Behind the cabin of a survey drone, a satellite receiver with compass lies just under the hull's top. It needs a lid that keeps weather out and lets the signal in.

Datum: centre of the recess, on the line joining the hull's top at both its ends.

- Recess: 81.2 mm long, 40.2 mm wide, 7.1 mm deep, corners 3 mm.
- Hull surface: level with the datum on the centre line, 1 to 1.7 mm lower at the sides.
- Receiver: its 25 mm square aerial stands up to 2.9 mm below the datum.
- No metal near the compass.
- Full sun and rain; no load beyond handling.
- 2,000 a year.

Signal and compass rule out metal, and constant sun rules out plastics that go brittle outdoors. ASA stands up to weather and moulds well in thin walls, so the cover is an injection-moulded tray turned upside down.

Its top is the hull's own curve, which keeps the back of the aeroplane smooth. Outside it measures 81 × 40 mm, leaving a 0.1 mm glue gap in the recess. The rim is 1.5 mm thick and reaches down 7 mm, so there is a tall face for glue all the way round.

The aerial fixes the ceiling. I set it 2.7 mm below the datum, 0.2 mm clear of the receiver. The roof is then nearly 3 mm thick along the middle and about 1.6 mm at the sides, where the hull curves down.

Inside and outside both have 1° of draft from the rim, so the tool is a plain cavity and core.

CAD program (build123d, mm):

```python
"""Rear cover. The dark plate over the satellite receiver, z square to the spine."""

import math
from bisect import bisect
from functools import cache
from itertools import accumulate
from build123d import *

DRAFT = 1  # degrees
BODY = [
    (-811, 3, 74, 81, 77, 2, 2),
    (-790, 10, 66, 88, 77, 2, 2),
    (-720, 20, 53, 101, 77, 2.3, 2.3),
    (-620, 32, 36, 118, 78, 2.5, 2.5),
    (-520, 44, 22, 135, 81, 2.7, 2.8),
    (-420, 57, 12, 148, 84, 2.8, 3),
    (-330, 66, 5, 158, 86, 2.8, 3.3),
    (-240, 73, 1, 166, 86, 2.8, 3.5),
    (-150, 76, 0, 170, 85, 2.8, 3.5),
    (-60, 77, 0, 169, 83, 2.8, 3.5),
    (20, 77, 0, 166, 79, 2.6, 3.3),
    (90, 74, 4, 156, 73, 2.4, 3),
    (150, 64, 14, 139, 67, 2.2, 2.6),
    (195, 49, 25, 116, 63, 2.1, 2.3),
    (230, 30, 37, 91, 61, 2, 2),
]
TAIL_X = BODY[0][0]
CAP_X = BODY[-1][0]
REAR_COVER = (-467, -386, 20)
REAR_COVER_DEPTH = 7
COVER_WALL = 1.5


def outline(corners, plane=Plane.XY):
    """A face through corners (u, v) or (u, v, radius)."""
    with BuildSketch() as sketch:
        with BuildLine():
            Polyline(*[c[:2] for c in corners], close=True)
        make_face()
        for u, v, radius in (c for c in corners if len(c) > 2):
            fillet(sketch.vertices().sort_by_distance((u, v, 0))[0], radius)
    face = sketch.face()
    return plane * (face if face.normal_at().Z > 0 else -face)


def inset(corners, by):
    """The corners of an outline whose sides are all moved inward."""
    points = [Vector(c[:2]) for c in corners]
    hand = math.copysign(1, sum(a.cross(b).Z for a, b in zip(points, points[1:] + points[:1])))
    moved = []
    for k, corner in enumerate(corners):
        come, go = (points[k] - points[k - 1]).normalized(), (points[(k + 1) % len(points)] - points[k]).normalized()
        at = points[k] + Vector(0, 0, hand).cross(come + go) * (by / (1 + come.dot(go)))
        moved.append((at.X, at.Y, *(r - by * math.copysign(1, hand * come.cross(go).Z) for r in corner[2:])))
    return moved


def prism(corners, axis, start, end, draft=0):
    """Corners (y, z), (x, z) or (x, y), drawn along the axis "x", "y" or "z"; it narrows by draft toward its end."""
    planes = [{"x": Plane.YZ.offset(at), "y": Plane.XZ.offset(-at), "z": Plane.XY.offset(at)}[axis] for at in (start, end)]
    if not draft:
        return Solid.extrude(outline(corners, planes[0]), planes[1].origin - planes[0].origin)
    ends = corners, inset(corners, abs(end - start) * math.tan(math.radians(draft)))
    return Solid.make_loft([outline(c, plane).outer_wire() for c, plane in zip(ends, planes)], ruled=True)


def oblong(u0, u1, v0, v1, radius=0):
    return [(u, v, radius) if radius else (u, v) for u, v in ((u0, v0), (u1, v0), (u1, v1), (u0, v1))]


def station(rows, x):
    """The row at x, on curves that pass through the given rows and never overshoot them."""
    rates = [[(v - u) / (b[0] - a[0]) for u, v in zip(a, b)] for a, b in zip(rows, rows[1:])]
    slopes = [rates[0], *([2 * p * q / (p + q) if p * q > 0 else 0 for p, q in zip(a, b)] for a, b in zip(rates, rates[1:])), rates[-1]]
    k = min(max(bisect([r[0] for r in rows], x) - 1, 0), len(rows) - 2)
    h = rows[k + 1][0] - rows[k][0]
    t = (x - rows[k][0]) / h
    return [(1 + 2 * t) * (1 - t) ** 2 * a + t * (1 - t) ** 2 * h * p + t * t * (3 - 2 * t) * b + t * t * (t - 1) * h * q for a, b, p, q in zip(rows[k], rows[k + 1], slopes[k], slopes[k + 1])]


def spine(x):
    return station(BODY, x)[3]


def hoop(x, half, bottom, top, mid, above, below, y=0):
    """A rounded section across x."""
    edges = []
    for high, power in ((top - mid, above), (bottom - mid, below)):
        turns = [k * math.pi / 200 for k in range(201)]
        fine = [Vector(x, y + half * math.copysign(abs(math.cos(t)) ** (2 / power), math.cos(t)), mid + high * abs(round(math.sin(t), 9)) ** (2 / power)) for t in turns]
        run = [0, *accumulate((b - a).length for a, b in zip(fine, fine[1:]))]
        spots = [(bisect(run, s := run[-1] * k / 12) - 1, s) for k in range(1, 12)]
        points = [fine[0], *(fine[i] + (fine[i + 1] - fine[i]) * ((s - run[i]) / (run[i + 1] - run[i])) for i, s in spots), fine[-1]]
        ways = [Vector(0, 0, math.copysign(run[-1] / 12, way * high)) for way in (1, -1)]
        edges.append(Edge.make_spline(points, ways, parameters=list(range(13)), scale=False))
    return Wire(edges)


def spread(start, end, count):
    """Places from start to end, closer together at both ends."""
    return [start + (end - start) * (0.45 * k / count + 0.275 * (1 - math.cos(math.pi * k / count))) for k in range(count + 1)]


@cache
def hull():
    return Solid.make_loft([hoop(*station(BODY, x)) for x in spread(TAIL_X, CAP_X, 24)])


REAR_ENDS = [Vector(x, 0, spine(x)) for x in REAR_COVER[:2]]
REAR_SEAT = Plane((REAR_ENDS[0] + REAR_ENDS[1]) / 2, REAR_ENDS[1] - REAR_ENDS[0], (REAR_ENDS[1] - REAR_ENDS[0]).cross(Vector(0, 1, 0)))
REAR_HALF = (REAR_COVER[1] - REAR_COVER[0]) / 2

half = REAR_COVER[2]
with BuildPart() as cover:
    add(REAR_SEAT.to_local_coords(hull()) & prism(oblong(-REAR_HALF, REAR_HALF, -half, half, 3), "z", -REAR_COVER_DEPTH, 5, DRAFT))
    add(prism(oblong(-REAR_HALF + COVER_WALL, REAR_HALF - COVER_WALL, -half + COVER_WALL, half - COVER_WALL, 1.5), "z", -REAR_COVER_DEPTH, -2.7, DRAFT), mode=Mode.SUBTRACT)

result = cover.part
```
